This shaft of a 12 N·m servo motor (10,000 a year) drives a pinion with hub DIN 5480 N14 × 0.8 × 16, which pushes sideways with 1,020 N at 27 mm; all positions run from the mounting face, plus toward the pinion, and the shaft ends at 40. From front to back it carries a pressed sleeve of 14 mm bore (14 to −0.5), a ball bearing of 20 mm bore (−0.5 to −14.5), a rotor core of 24 mm bore (−31 to −97) whose sheets (−39 to −89, between two balance plates without tabs) have a tab 6 mm wide and 1.5 high, a brake hub of 20 mm bore (−106 to −126) with a 6 × 6 × 18 key, a bearing of 15 mm bore (−131 to −142), and a resolver rotor of 9.52 mm bore (−148 to −166), clocked by a flat and held by an M4 screw.

Every neighbour slides on from one end or the other, so the diameters fall both ways from a 28 mm shoulder ahead of the rotor core. The shaft is turned from 42CrMo4, and the seats are ground after the spline is hardened.

The pinion's side push governs the front. The teeth have a root of 10.96 mm. About 10.5 mm ahead of the face the shaft is 11.1 mm thick and bends with 1,020 × 16.5 / 134 mm³ = 126 MPa. A sharp step there would start a crack, so the shaft swells from the root to the sleeve's seat along one 20 mm arc, which is also the hob's run-out. The sleeve covers it. At −0.8, where the sleeve's 14 mm seat meets the bearing's 20 mm seat, the shaft bends with 1,020 × 27.8 / 271 mm³ = 105 MPa, and a sharp corner would start a crack there too. So that corner has a radius of 0.6 mm, which the 0.5 mm chamfer in the sleeve's bore clears, as the sleeve ends 0.3 mm short of the step.

Undercuts at the bearing shoulders let the grinding wheel finish the seats. The core's keyway is 1.8 mm deep for the 1.5 mm tab; the brake's is 3.5 mm. The tail has its flat 4.1 mm from the axis and an M4 thread in its centre hole.

CAD program (CadQuery, mm):

```python
"""Shaft."""

import math
import cadquery as cq

LEAD_IN = 0.5
UNDERCUT, UNDERCUT_LENGTH = 0.4, 2  # at shoulders that must seat a sharp edge
PITCH = {3: 0.5, 4: 0.7, 5: 0.8}
DRILL_POINT = 140
FRONT_BEARING = (20, 47, 14)  # 6204-2RS, located
REAR_BEARING = (15, 35, 11)  # 6202-2RS, floating
FRONT_BEARING_FACE = -0.5
FRONT_BEARING_BACK = FRONT_BEARING_FACE - FRONT_BEARING[2]
REAR_BEARING_FACE = -131
SHEET, SHEETS = 0.5, 100
STACK = SHEET * SHEETS
STACK_FRONT = -39
STACK_BACK = STACK_FRONT - STACK
CORE_BORE = 24
CORE_PRESS = 0.04
BALANCE_LENGTH = 8
KEY_WIDTH = 6
CORE_KEYWAY_DEPTH = 1.8
KEYWAY_OVERRUN = 1  # the keyway keeps its full width so far past the first sheet's tab
SHAFT_END = 40
SPLINE_MODULE, SPLINE_TEETH, SPLINE_ANGLE, SPLINE_SHIFT, SPLINE_D = 0.8, 16, 30, 0.2, 13.84  # DIN 5480 W14 x 0.8 x 16: teeth 1.44 thick on the pitch circle
SPLINE_FORM_D = 12.3  # the flanks are involute from here outward; the hub's tips reach 12.4
SPLINE_ROOT_D = 10.96  # the hob cuts a full-depth root, where the standard has 12.08
SPLINE_CHAMFER = 1
COLLAR_BORE = 14
COLLAR_PRESS = 0.03
COLLAR_SEAT_R = 0.6  # where the collar's seat meets the bearing's; the chamfer in the collar's bore clears it
RUN_OUT_AT, RUN_OUT_D, RUN_OUT_R, RUN_OUT_SWEEP = 12.5, 10.9, 1.5, 20  # behind the teeth the shaft swells from their root to the collar's seat, along the hob's own arc
CENTRE_D, CENTRE_MOUTH, CENTRE_DEPTH = 4, 8.5, 8  # DIN 332 A 4 x 8.5
JOURNAL_PRESS = 0.006  # k5
ABUTMENT_D, ROTOR_SHOULDER_D, ROTOR_SHOULDER = 26, 28, 5
BRAKE_SEAT_D, BRAKE_SEAT_LENGTH, HUB_PRESS, HUB_LEAD = 20, 16, 0.04, 0.1  # the hub finds its key on a lead that is so much under its bore
TAIL_D, TAIL_SLIP, TAIL_FLAT, TAIL_FLAT_LENGTH = 9.52, 0.02, 4.1, 8  # the flat clocks the resolver's rotor to the magnets
KEY_LENGTH, KEY_SEAT = 18, 3.5  # DIN 6885 A 6 x 6
TAIL_THREAD_DEPTH, TAIL_DRILL_DEPTH, TAIL_MOUTH = 11, 14, 5.5
BRAKE_LENGTH = 23
BRAKE_GAP = 0.25
BRAKE_BACK = -137
ARMATURE_THICK = 4
LEAF = 0.75
HUB_FLANGE = 3
HUB_FRONT = BRAKE_BACK + BRAKE_LENGTH + BRAKE_GAP + ARMATURE_THICK + LEAF + HUB_FLANGE
KEY_AT = HUB_FRONT - UNDERCUT_LENGTH - KEY_LENGTH / 2
RESOLVER_FRONT = -149
RESOLVER_ROTOR_LENGTH = 18
TAIL_SHOULDER = RESOLVER_FRONT + 1
TAIL_END = TAIL_SHOULDER - RESOLVER_ROTOR_LENGTH + 0.5


def polar(radius, angle):
    return radius * math.cos(math.radians(angle)), radius * math.sin(math.radians(angle))


def outline(corners):
    """A face through corners (u, v), or (u, v, radius) where one is rounded."""
    points = [c[:2] for c in corners]
    sketch = cq.Sketch().polygon([*points, points[0]])
    for corner in corners:
        if len(corner) > 2:
            nearest = cq.selectors.NearestToPointSelector((corner[0], corner[1], 0))
            sketch = sketch.reset().vertices(nearest).fillet(corner[2])
    return sketch.reset()


def centre_hole(d, depth, mouth, thread=None, thread_depth=0):
    """The room of a drilled hole with a 60 degree mouth that runs down from z = 0, tapped if a thread is given."""
    point = d / 2 / math.tan(math.radians(DRILL_POINT / 2))
    width = thread or d
    cone = (mouth - width) / 2 / math.tan(math.radians(30))
    step = [(thread / 2, -thread_depth), (d / 2, -thread_depth)] if thread else []
    profile = [(0, 0), (mouth / 2, 0), (width / 2, -cone), *step, (d / 2, -depth), (0, -depth - point)]
    return cq.Workplane("XZ").polyline(profile).close().revolve(360, (0, 0), (0, 1))


CORE_SEAT_FRONT = STACK_FRONT + BALANCE_LENGTH
CORE_SEAT_BACK = STACK_BACK - BALANCE_LENGTH - 1
COLLAR_SEAT_END = RUN_OUT_AT - math.sqrt(RUN_OUT_SWEEP ** 2 - (RUN_OUT_SWEEP - (COLLAR_BORE - RUN_OUT_D) / 2) ** 2)
JOURNAL_END = FRONT_BEARING_FACE - 0.3


def shaft_seats():
    """The ground seats, each as (diameter, z of its start, z of its shoulder): in front of the rotor's shoulder, and behind it."""
    front = [(COLLAR_BORE + COLLAR_PRESS, COLLAR_SEAT_END, JOURNAL_END), (FRONT_BEARING[0] + JOURNAL_PRESS, JOURNAL_END, FRONT_BEARING_BACK)]
    rear = [(TAIL_D - TAIL_SLIP, TAIL_END, TAIL_SHOULDER), (REAR_BEARING[0] + JOURNAL_PRESS, TAIL_SHOULDER, REAR_BEARING_FACE),
            (BRAKE_SEAT_D + HUB_PRESS, HUB_FRONT - BRAKE_SEAT_LENGTH, HUB_FRONT), (CORE_BORE + CORE_PRESS, CORE_SEAT_BACK, CORE_SEAT_FRONT)]
    return front, rear


def seat_profile(d, start, shoulder):
    """(radius, z) along a seat: lead-in, seat, and an undercut for the grinding wheel."""
    r, way = d / 2, math.copysign(1, shoulder - start)
    return [(r - LEAD_IN, start), (r, start + way * LEAD_IN), (r, shoulder - way * UNDERCUT_LENGTH),
            (r - UNDERCUT, shoulder - way * UNDERCUT_LENGTH / 2), (r - UNDERCUT, shoulder, UNDERCUT)]


def shaft_front():
    """(radius, z) from the splined end back to the rotor's shoulder."""
    (collar, _, collar_end), journal = shaft_seats()[0]
    tip, shoulder = SPLINE_D / 2, CORE_SEAT_FRONT + ROTOR_SHOULDER
    return [(tip - SPLINE_CHAMFER, SHAFT_END), (tip, SHAFT_END - SPLINE_CHAMFER), (tip, RUN_OUT_AT),
            (collar / 2, RUN_OUT_AT - 1), (collar / 2, collar_end, COLLAR_SEAT_R),
            *seat_profile(*journal),
            (ABUTMENT_D / 2, FRONT_BEARING_BACK), (ABUTMENT_D / 2, shoulder + 1), (ROTOR_SHOULDER_D / 2, shoulder)]


def shaft_rear():
    """(radius, z) from the tail forward to the rotor's shoulder"""
    tail, journal, brake, core = (seat_profile(*seat) for seat in shaft_seats()[1])
    lead = (BRAKE_SEAT_D - HUB_LEAD) / 2
    hub_lead = [(lead - LEAD_IN, REAR_BEARING_FACE), (lead, REAR_BEARING_FACE + LEAD_IN), (lead, brake[0][1] - LEAD_IN)]
    return [*tail, *journal, *hub_lead, *brake[1:], (core[0][0], HUB_FRONT), *core, (ROTOR_SHOULDER_D / 2, CORE_SEAT_FRONT)]


def keyways():
    """(floor from the axis, z of both ends' centres): for the tabs of the rotor laminations, and for the brake's key"""
    half = (KEY_LENGTH - KEY_WIDTH) / 2
    return [(CORE_BORE / 2 - CORE_KEYWAY_DEPTH, STACK_FRONT + KEYWAY_OVERRUN, HUB_FRONT), (BRAKE_SEAT_D / 2 - KEY_SEAT, KEY_AT + half, KEY_AT - half)]


def spline_gap():
    """One gap between two involute teeth, centred half a pitch from +x."""
    pitch_r, angle = SPLINE_MODULE * SPLINE_TEETH / 2, math.radians(SPLINE_ANGLE)
    base = pitch_r * math.cos(angle)

    def flank(r, side):
        roll = math.acos(min(base / r, 1))
        tooth = (math.pi / 2 + 2 * SPLINE_SHIFT * math.tan(angle)) / SPLINE_TEETH + math.tan(angle) - angle - math.tan(roll) + roll
        return polar(r, 180 / SPLINE_TEETH + side * (180 / SPLINE_TEETH - math.degrees(tooth)))

    radii = (SPLINE_FORM_D / 2, pitch_r, SPLINE_D / 2 + 0.25)
    left, right = ([flank(r, side) for r in radii] for side in (1, -1))
    feet = [tuple(c * SPLINE_ROOT_D / SPLINE_FORM_D for c in side[0]) for side in (left, right)]
    return (
        cq.Workplane("XY", origin=(0, 0, RUN_OUT_AT))
        .moveTo(*left[0])
        .lineTo(*feet[0])
        .lineTo(*feet[1])
        .lineTo(*right[0])
        .threePointArc(right[1], right[2])
        .lineTo(*left[2])
        .threePointArc(left[1], left[0])
        .close()
        .extrude(SHAFT_END - RUN_OUT_AT)
    )


def run_out():
    """The teeth end in a 45 degree bevel just inside the collar; from there one long arc rises to the collar's seat, and leaves no notch"""
    root, far = RUN_OUT_D / 2, COLLAR_BORE / 2 + 1

    def on_arc(radius, angle):
        x, z = polar(radius, angle)
        return root + radius + x, RUN_OUT_AT + z

    bevel = on_arc(RUN_OUT_R, 135)
    sweep = math.degrees(math.acos(1 - (far - root) / RUN_OUT_SWEEP))
    return (
        cq.Workplane("XZ")
        .moveTo(far, bevel[1] + far - bevel[0])
        .lineTo(*on_arc(RUN_OUT_SWEEP, 180 + sweep))
        .threePointArc(on_arc(RUN_OUT_SWEEP, 180 + sweep / 2), (root, RUN_OUT_AT))
        .threePointArc(on_arc(RUN_OUT_R, 157.5), bevel)
        .close()
        .revolve(360, (0, 0), (0, 1))
    )


profile = outline([(0, SHAFT_END), *shaft_front(), *shaft_rear()[::-1], (0, TAIL_END)])
shaft = cq.Workplane("XZ").placeSketch(profile).revolve(360, (0, 0), (0, 1)).cut(run_out())

gap = spline_gap()
for k in range(SPLINE_TEETH):
    shaft = shaft.cut(gap.rotate((0, 0, 0), (0, 0, 1), 360 * k / SPLINE_TEETH))

shaft = shaft.cut(
    cq.Workplane("XY")
    .box(TAIL_D, TAIL_D, TAIL_FLAT_LENGTH, centered=(True, False, False))
    .translate((0, TAIL_FLAT, TAIL_END))
)

# Centre holes; the one in the tail is tapped for the resolver's screw
shaft = shaft.cut(centre_hole(CENTRE_D, CENTRE_DEPTH, CENTRE_MOUTH).translate((0, 0, SHAFT_END)))
shaft = shaft.cut(
    centre_hole(4 - PITCH[4], TAIL_DRILL_DEPTH, TAIL_MOUTH, 4, TAIL_THREAD_DEPTH)
    .rotate((0, 0, 0), (1, 0, 0), 180)
    .translate((0, 0, TAIL_END))
)

for floor, front, back in keyways():
    plane = cq.Plane(origin=(0, floor, (front + back) / 2), xDir=(0, 0, 1), normal=(0, 1, 0))
    shaft = shaft.cut(cq.Workplane(plane).slot2D(front - back + KEY_WIDTH, KEY_WIDTH).extrude(KEY_WIDTH))

result = shaft
```
